- The part tips the tool at the end of a robot arm, ±125° in a fork, and holds the drive that rotates the tool.
- Datum: tipping axis y (left), tool axis x, crossing at zero.
- Fork cheeks at y = −57 and 135. Its back wall runs from x = −109 at the right cheek to −130 from y = 20 on. Above and below, it is hollowed for the nose tipped to 126°: 109 mm in radius from x = 117 along the nose, and 113 mm from the tool axis over the hose pads. In each hollow stands a rubber stop 35 mm across, 162 mm along the nose, with its face 102 mm from the tool axis.
- Tipping reducer, left: body 196 mm, reaching in to y = 62.5; seat at y = 108; twenty M8 on 219 mm.
- Tool reducer, front: body 162 mm, reaching back to x = 118.5; seat at x = 146; 24 M8 on 181 mm.
- Right: ball bearing 70 × 110 × 13 from y = −34 outward, then a seal 110 mm across, 7 wide.
- Two mitre gears, 66 mm across, mesh at the crossing in oil. The front one's bearing cartridge, 76 mm, sits from x = 57 to 84. An 80 mm square plate holds it there, with four M5 on 93 mm.
- Zero-setting gauges: the fork's reads a notch at x = −123, y = 108; the tool axis's screws into the nose from the left, M8 × 1, at x = 137, with its seat at y = 101.5.
- Right bearing load up to about 19 kN.
- 1,500 needed yearly.

Two reducers, a bearing and a gear pair meet here at right angles, and all of them need oil. One aluminium A356 casting round a T-shaped core makes the housing and the oil room together, and keeps weight off the wrist.

The left drum is 238 mm across at its rim and the nose 200 mm. That leaves at least 4.7 mm of metal inside and outside the M8 threads, which are 21 mm deep because they are in aluminium. Two of the nose's threads pass the hole of the tool axis's gauge at 3.9 mm; the gauge carries no load.

The right bearing sits in a 110 mm N7 seat with the seal outside it. The seat's radius is 55 mm and the cartridge bore starts at x = 57, so 2 mm separates them at the nearest point; a cored window opens the shoulder there for the gear. The right face is milled at y = −56, so the 1 mm running gap doesn't depend on the casting.

Pads on the nose, above and below, take tool hoses, but not over the whole swing. At 125° the fork is only about 9 mm from the pad that faces it, and a hose and holder 30 mm high strike the fork's rubber stop at about 111°. With such hoses on a pad, the controller must limit the swing to that side to 105°, which leaves them about 12 mm, before the arm runs. An ear at the back carries the notch for setting the axis to zero.

The part in build123d (millimetres):

```python
"""Swing housing. A5 is the tipping axis, and A6 the tool axis."""

import functools
import math
from collections import namedtuple
from build123d import *

ORIGIN, FORE, AFT, LEFT, RIGHT, UP, DOWN = (0, 0, 0), (1, 0, 0), (-1, 0, 0), (0, 1, 0), (0, -1, 0), (0, 0, 1), (0, 0, -1)
A2_X = 350
A2_Z = 750
FLANGE_X = 230
Seat = namedtuple("Seat", "name at way d depth inner length r along solid lead", defaults=(0, None, None, None, False, False))
LEAD_IN, LEAD_ANGLE = 0.8, 30  # chamfer at the mouth of a seat with `lead`
Holes = namedtuple("Holes", "name spots way d depth kind pitch", defaults=("drill", None))
Groove = namedtuple("Groove", "name at way bore d width outside", defaults=(False,))
COARSE = {3: 0.5, 4: 0.7, 5: 0.8, 6: 1, 8: 1.25, 10: 1.5, 12: 1.75, 16: 2, 20: 2.5, 24: 3}
STOCK = 3  # machining allowance on castings
POINT = 118  # drill point


def facing(at, way, along=None):
    """The plane through `at` that looks toward `way`; its x is the link's x, or y if it looks along x."""
    way = Vector(way).normalized()
    x = Vector(along or (LEFT if abs(way.X) > 0.8 else FORE))
    return Plane(at, x_dir=x - way * x.dot(way), z_dir=way)


def spots(at, way, points, along=None):
    return [tuple(facing(at, way, along).from_local_coords(p)) for p in points]


def polar(r, angle):
    return r * math.cos(math.radians(angle)), r * math.sin(math.radians(angle))


def ring(at, way, d, count, start=None):
    start = 180 / count if start is None else start
    return spots(at, way, [polar(d / 2, start + 360 * k / count) for k in range(count)])


def corners(u, v):
    return [(u, v), (-u, v), (-u, -v), (u, -v)]


def moved(point, way, by):
    return tuple(Vector(point) + Vector(way).normalized() * by)


def pitched(angle):
    """The direction in the arm's plane that is raised from forward by this angle."""
    x, z = polar(1, angle)
    return x, 0, z


def pitch_of(holes):
    return holes.pitch or COARSE[holes.d]


def tap_drill(holes):
    """Diameter and depth of the hole under a thread."""
    return round(holes.d - pitch_of(holes) + 0.01, 1), holes.depth + 3 * pitch_of(holes)


DECK_TOP = 348
COLLAR_R = 245
ARM_R = 115
FORK_RIGHT = -57
FORK_LEFT = 135
CROSS_X = {"A5": -191.5, "A6": -271.5}
SWING_RIGHT, SWING_FACE, NOSE_FACE, NOSE_R, NOSE_PAD_Y, NOSE_PAD_Z = FORK_RIGHT + 1, 108, 146, 100, 101.5, 106
SWING_PROFILE = [(0, SWING_RIGHT - STOCK), (79, SWING_RIGHT - STOCK, 4), (108, -8, 90), (120, 42, 90), (119, SWING_FACE + STOCK), (0, SWING_FACE + STOCK)]
NOSE_PROFILE = [(0, 20), (62, 20), (84, 98), (NOSE_R, 120, 8), (NOSE_R, NOSE_FACE + STOCK), (0, NOSE_FACE + STOCK)]
PIN_D = 4
NOTCH_D = 6
NOTCH_DEPTH = 0.2
A1_GAUGE_R = 396
A1_GAUGE_ANGLE = 114
A2_GAUGE_ANGLE = 128
A2_GAUGE_Y = -26
A4_GAUGE_ANGLE = -36
A5_GAUGE_R = 123
Reducer = namedtuple("Reducer", "flange_d flange_z flange_t circle count screw body_d length carrier_d carrier_circle carrier_count carrier_screw input_d ratio")
REDUCERS = {"Main": Reducer(396, 22, 25, 372, 24, 12, 346, 130, 306, 280, 24, 12, 45, 209),
            "A3": Reducer(304, 40, 20, 280, 20, 10, 256, 108, 216, 170, 16, 16, 45, 209),
            "A4": Reducer(230, 37, 15, 213, 20, 8, 190, 120, 198, 178, 24, 8, 58, 171),
            "A5": Reducer(238, 15, 12, 219, 20, 8, 196, 70, 180, 148, 20, 10, 30, 161),
            "A6": Reducer(200, 31, 18, 181, 24, 8, 162, 74, 156, 126, 12, 10, 40, 97)}
MAIN, RED3, RED4, RED5, RED6 = REDUCERS.values()
RING_GRIP = 0.02
CASE_THREAD = {8: 21, 10: 28, 12: 33}  # depth of the threads for the reducers' screws, which go over two diameters into the castings
Bearing = namedtuple("Bearing", "bore between d width proud", defaults=(0,))  # `proud`: the inner ring stands out so far on each side
BEARINGS = {"3205": Bearing(25, 34, 52, 20.6), "6002": Bearing(15, 20.4, 32, 9), "6005": Bearing(25, 32, 47, 12), "6202": Bearing(15, 21.4, 35, 11),
            "6812": Bearing(60, 69, 78, 10), "6902": Bearing(15, 19.2, 28, 7), "16014": Bearing(70, 90, 110, 13),
            "22207": Bearing(35, 54, 72, 28), "GE40": Bearing(40, 50, 62, 22, 3)}
BEVEL_SCREW_Z = 41.5
CARTRIDGE_D = 76
CARTRIDGE_Z = 47
RETAINER_Z = 74
RETAINER_SIZE = 80
RETAINER_CIRCLE = 93
GEAR_ROOM = 72
TRUNNION_Z = 34
FORK_BEARING = BEARINGS["16014"]
FORK_BEARING_RELIEF = 100
GEAR_WAY = 42
BEVEL_SPACER = 10  # behind the front mitre gear: it sets the cartridge forward, clear of the bearing's seat
NOSE_CARTRIDGE_X, NOSE_RETAINER_X = CARTRIDGE_Z + BEVEL_SPACER, RETAINER_Z + BEVEL_SPACER
TOOL_T = 35


def outline(points, plane=Plane.XY, radius=0):
    """A polygon; a point's third number, or `radius`, rounds its corner."""
    with BuildSketch(plane) as sketch:
        area = sum(a[0] * b[1] - b[0] * a[1] for a, b in zip(points, [*points[1:], points[0]]))
        Polygon(*[p[:2] for p in (points if area > 0 else points[::-1])], align=None)
        for p in points:
            if r := p[2] if len(p) > 2 else radius:
                fillet(sketch.vertices().sort_by_distance((*p[:2], 0))[0], r)
    return sketch.sketch


def side(y):
    """The plane of a side view (x, z) at y; it looks to the robot's right."""
    return Plane.XZ.offset(-y)


def spin(profile, at=(0, 0, 0), way=UP, mode=Mode.ADD, seam=None):
    """Revolves a half section (radius, height) about the line through `at`."""
    plane = facing(at, way, seam)
    revolve(outline(profile, Plane(at, x_dir=plane.x_dir, z_dir=-plane.y_dir)), Axis(at, way), mode=mode)


def sleeve(bore, d, z0, z1, edge=0):
    """Half section of a plain ring or pin with chamfered edges."""
    a, b = bore / 2, d / 2
    if not edge:
        return [(a, z0), (b, z0), (b, z1), (a, z1)]
    inside = [(a + edge, z1), (a, z1 - edge), (a, z0 + edge), (a + edge, z0)] if bore else [(0, z1), (0, z0)]
    return [(b - edge, z0), (b, z0 + edge), (b, z1 - edge), (b - edge, z1), *inside]


def seat_tool(seat, stock=0):
    """What a seat takes away; with stock, what the casting leaves open of it."""
    plane = facing(seat.at, seat.way, seat.along).offset(stock)
    with BuildPart() as tool:
        with BuildSketch(plane):
            if not seat.length:
                Circle(seat.d / 2 - stock)
            elif seat.r:
                RectangleRounded(seat.length - 2 * stock, seat.d - 2 * stock, seat.r - stock)
            else:
                SlotOverall(seat.length - 2 * stock, seat.d - 2 * stock)
        extrude(amount=seat.depth)
        if seat.lead and not stock:
            low = seat.depth - 2 * LEAD_IN / math.tan(math.radians(LEAD_ANGLE))
            spin([(0, low), (seat.d / 2 - LEAD_IN, low), (seat.d / 2 + LEAD_IN, seat.depth), (0, seat.depth)], seat.at, seat.way)
    return tool.part


def hole_tool(holes):
    r, cone = holes.d / 2, 1 / math.tan(math.radians(POINT / 2))
    profile = [(0, 0.5), (r, 0.5), (r, -holes.depth)]
    if holes.kind == "tap":
        d, depth = tap_drill(holes)
        profile += [(d / 2, -holes.depth), (d / 2, -depth), (0, -depth - cone * d / 2)]
    else:
        profile += [(0, -holes.depth - (0 if holes.kind == "flat" else cone * r))]
    with BuildPart() as tool:
        spin(profile)
    return tool.part


def machine(features):
    """Cuts seats, grooves and hole patterns from the piece that is being built."""
    for feature in features:
        if isinstance(feature, Seat):
            add(seat_tool(feature), mode=Mode.SUBTRACT)
        elif isinstance(feature, Groove):
            spin(sleeve(feature.bore, feature.d, -feature.width, 0), feature.at, feature.way, Mode.SUBTRACT)
        else:
            tool = hole_tool(feature)
            with Locations(*[facing(p, feature.way) for p in feature.spots]):
                add(tool, mode=Mode.SUBTRACT)


@functools.cache
def swing_body():
    with BuildPart() as swing:
        spin(NOSE_PROFILE, way=FORE, seam=LEFT)
        for way in (UP, DOWN):  # pads for tool hoses
            extrude(outline([(100, 62), (NOSE_FACE - 1, 62), (NOSE_FACE - 2, NOSE_PAD_Z, 2), (122, NOSE_PAD_Z, 4), (100, 74)], Plane(ORIGIN, x_dir=FORE, z_dir=(0, -way[2], 0))), 37, both=True)
        extrude(outline([(100, 62), (NOSE_FACE - 1, 62), (NOSE_FACE - 1, NOSE_PAD_Y + STOCK), (100, NOSE_PAD_Y + STOCK)]), 22, both=True)  # pad of the A6 gauge
        extrude(outline([(112, -62), (NOSE_FACE - 1, -62), (NOSE_FACE - 2, -103.5, 2), (122, -103.5, 3), (112, -88)]), 20, both=True)  # blank pad opposite
        spin(sleeve(0, 204, -120, SWING_RIGHT + 2), way=LEFT, mode=Mode.SUBTRACT, seam=AFT)
        spin(SWING_PROFILE, way=LEFT, seam=AFT)
        ear = outline([(-114, 80), (-A5_GAUGE_R - 4, 96), (-A5_GAUGE_R - 4, SWING_FACE + STOCK - 0.5), (-114, SWING_FACE + STOCK - 0.5)])
        extrude(ear, 9, both=True, taper=2)  # ear for the A5 zero notch
    return swing.part


def case_seat(name, red, face, way, mouth):
    """Face, bore and tapped ring for the case of a reducer whose carrier face lies at `face`."""
    at = moved(face, way, -red.flange_z - red.flange_t)
    return [Seat(f"{name} case face", at, way, mouth, STOCK + 1, red.body_d - 2 * STOCK),
            Seat(f"{name} case bore H7", moved(face, way, -red.length - 3), way, red.body_d, red.length + 3 - red.flange_z - red.flange_t, lead=True),
            Holes(f"{name} case screws", ring(at, way, red.circle, red.count), way, red.screw, CASE_THREAD[red.screw], "tap")]


def spot_faced(name, at, way, face_d, d, depth, pitch=None, sunk=10):
    return [Holes(f"{name} spot face", [moved(at, way, sunk)], way, face_d, sunk, "flat"), Holes(name, [at], way, d, depth, "tap", pitch)]


def gauge_holes(axis, wall):
    at, way = GAUGES[axis]
    return [Holes(f"{axis} gauge", [at], way, 8, 11, "tap", 1), Holes(f"{axis} gauge pin", [at], way, PIN_D + 0.5, wall)]


def zero_notch(at, way):
    return Holes("zero notch", [at], way, NOTCH_D, NOTCH_DEPTH)


def oil_seats(name, depth):
    return [cut for use, (at, way) in zip(("filler", "drain"), OIL_PLUGS[name]) for cut in spot_faced(use, at, way, 24, 16, depth, 1.5)]


A5_AT = (0, FORK_LEFT, 0)
A6_AT = (FLANGE_X - TOOL_T, 0, 0)
GAUGES = {"A1": ((*polar(A1_GAUGE_R, A1_GAUGE_ANGLE), DECK_TOP - 1), UP), "A2": (moved((A2_X, A2_GAUGE_Y, A2_Z), pitched(A2_GAUGE_ANGLE), COLLAR_R - 2), pitched(A2_GAUGE_ANGLE)),
          "A3": ((100, -32, -282), LEFT), "A4": ((*polar(ARM_R - 0.5, A4_GAUGE_ANGLE), 96), (*polar(1, A4_GAUGE_ANGLE), 0)), "A5": ((-A5_GAUGE_R, 153, 0), LEFT), "A6": ((137, NOSE_PAD_Y, 0), LEFT)}
OIL_PLUGS = {"A3": [(moved((0, -90, 0), way, 151), way) for way in (UP, DOWN)], "A4": [(moved((0, 0, 105), way, 113), way) for way in (LEFT, RIGHT)],
             "A5": [(moved((CROSS_X["A5"] - BEVEL_SCREW_Z, 0, 0), way, 81), way) for way in (UP, DOWN)], "A6": [(moved((0, 22, 0), pitched(a), 108), pitched(a)) for a in (130, -130)]}
SWING_CUTS = [
    *case_seat("A5", RED5, A5_AT, LEFT, 258), *case_seat("A6", RED6, A6_AT, FORE, 220),
    Seat("retainer room", (NOSE_RETAINER_X, 0, 0), FORE, RETAINER_SIZE + 3, 34, CARTRIDGE_D - 2 * STOCK, length=RETAINER_SIZE + 3, r=11), Seat("A6 cartridge H7", (NOSE_CARTRIDGE_X, 0, 0), FORE, CARTRIDGE_D, 27, GEAR_ROOM - 4),
    Holes("retainer screws", ring((NOSE_RETAINER_X, 0, 0), FORE, RETAINER_CIRCLE, 4), FORE, 5, 11, "tap"),
    Seat("pivot face", (0, SWING_RIGHT, 0), RIGHT, 176, STOCK + 1, FORK_BEARING.d - 2 * STOCK), Seat("A6 gauge face", *GAUGES["A6"], 32, STOCK + 1, length=72, r=11, along=UP),
    Seat("pivot bearing N7", (0, -TRUNNION_Z, 0), RIGHT, FORK_BEARING.d - RING_GRIP, -SWING_RIGHT - TRUNNION_Z, GEAR_ROOM, lead=True), Seat("bearing relief", (0, 1 - TRUNNION_Z, 0), RIGHT, FORK_BEARING_RELIEF, 1, GEAR_ROOM, solid=True),
    *[Holes("hose pads", spots(moved((133, 0, 0), way, NOSE_PAD_Z), way, [(0, 23.4), (0, -23.4)]), way, 6, 9, "tap") for way in (UP, DOWN)],
    *gauge_holes("A6", 22), zero_notch((-A5_GAUGE_R, SWING_FACE, 0), LEFT),
    *oil_seats("A6", 16), *[Holes(f"{use} way", [moved(at, way, -18)], way, 8, 20) for use, (at, way) in zip(("filler", "drain"), OIL_PLUGS["A6"])]]


@functools.cache
def swing_room():
    with BuildPart() as room:
        spin([(0, -24), (74, -24, 12), (88, 5, 30), (89, 70), (0, 70)], way=LEFT, seam=AFT)
        extrude(outline(corners(53, 53), Plane.YZ.offset(NOSE_CARTRIDGE_X - 6), 26), 60, mode=Mode.SUBTRACT)  # boss of the cartridge
        spin(sleeve(0, GEAR_ROOM + 4, -45, 0), way=LEFT, seam=AFT)
        spin(sleeve(0, GEAR_ROOM, 0, NOSE_CARTRIDGE_X + 5), way=FORE)
        with BuildSketch(side(-26)):  # window in the bearing's shoulder, where the A6 input gear passes
            Circle(FORK_BEARING.d / 2 - STOCK)
            Rectangle(FORK_BEARING.d, GEAR_WAY, align=(Align.MIN, Align.CENTER), mode=Mode.INTERSECT)
        extrude(amount=19)
    return room.part


with BuildPart() as swing:
    add(swing_body())
    add(swing_room(), mode=Mode.SUBTRACT)
    machine(SWING_CUTS)

result = swing.part
```
